- Passive pivot on one side of a tilting laser detector; a motor drives the other side.
- Datum: the detector's side face, z outward along the tilt axis.
- Detector: two half shells that close round a 28.1 mm bore, 32 mm across outside, reaching inward from z 0. A screw comes through each shell at z -2.5, from opposite sides; both are M2.
- Bearing: 6 x 10 x 3 mm, from z 6 to 9, in a fixed carrier whose face is at z 6. Its inner ring is 7.7 mm across outside.
- Load: half of 9.3 N, three times that in a landing. Travel 150°, slow.
- Every gram here has to be balanced and moved.

Strength hardly matters. A landing puts 14 N on the journal, 1.5 mm from its shoulder: 21 N mm on a 6 mm round, or 1 MPa. What matters is that journal and spigot share one axis, so the part is turned, in light 6061-T6.

The spigot is 28 mm across and 5 mm long, for the shells to clamp. Two radial M2 threads take their screws. A 32 mm shoulder seats on the detector's face.

From there a cone narrows to 24 mm and ends at z 5.3, which leaves 0.7 mm to the fixed carrier. Only a 7.4 mm boss goes on to z 6. It touches the bearing's inner ring and nothing else. The journal is 5.97 mm, with room for the bonding compound.

An 18 mm hollow, 8 mm deep from the inner side, removes mass. It leaves 5 mm of wall for the threads and 2.3 mm behind the end face.

The part in OpenSCAD (millimetres):

```openscad
// Tilt pivot.

$fn = 96;

RETAINER = 0.03;
JOINT_D = 32;
JOINT_LENGTH = 17.5;
JOINT_SPIGOT_D = 28;
JOINT_SPIGOT = 5;
JOINT_SHAFT_D = 6;
JOINT_BEARING = 3;
JOINT_JOURNAL = JOINT_SHAFT_D - RETAINER;
TILT_HUB = 37;
IDLER_HUB = 48.5;
YOKE_HALF = TILT_HUB + JOINT_LENGTH;
eps = 0.5;

// The profile's (diameter, z) points revolved about the z axis.
module spun(profile) {
    rotate_extrude()
        polygon([for (p = profile) [p[0] / 2, p[1]]]);
}

JOINT_SPIGOT_PROFILE = [
    [JOINT_D, 0],
    [JOINT_SPIGOT_D, 0],
    [JOINT_SPIGOT_D, 0.4 - JOINT_SPIGOT],
    [JOINT_SPIGOT_D - 0.8, -JOINT_SPIGOT],
];

// Two radial M2 holes.
module spigot_holes(z, d = 2, depth = 5.3) {
    for (angle = [0, 180])
        rotate([0, 0, angle])
            translate([0, JOINT_SPIGOT_D / 2, z])
                rotate([-90, 0, 0])
                    translate([0, 0, -depth])
                        cylinder(d = d, h = depth + eps);
}

PIVOT_SHOULDER = YOKE_HALF - IDLER_HUB;
PIVOT_OUTSIDE = concat([
    [JOINT_SHAFT_D - 0.6, PIVOT_SHOULDER + JOINT_BEARING + 0.3],
    [JOINT_JOURNAL, PIVOT_SHOULDER + JOINT_BEARING],
    [JOINT_JOURNAL, PIVOT_SHOULDER],
    [7.4, PIVOT_SHOULDER],
    [7.4, PIVOT_SHOULDER - 0.7],
    [JOINT_D - 8, PIVOT_SHOULDER - 0.7],
    [JOINT_D, 2],
], JOINT_SPIGOT_PROFILE);
PIVOT_INSIDE = [[18, -JOINT_SPIGOT], [18, 3], [0, 3]];

module pivot() {
    difference() {
        spun(concat([[0, PIVOT_OUTSIDE[0][1]]], PIVOT_OUTSIDE, PIVOT_INSIDE));
        spigot_holes(-JOINT_SPIGOT / 2);
    }
}

pivot();
```
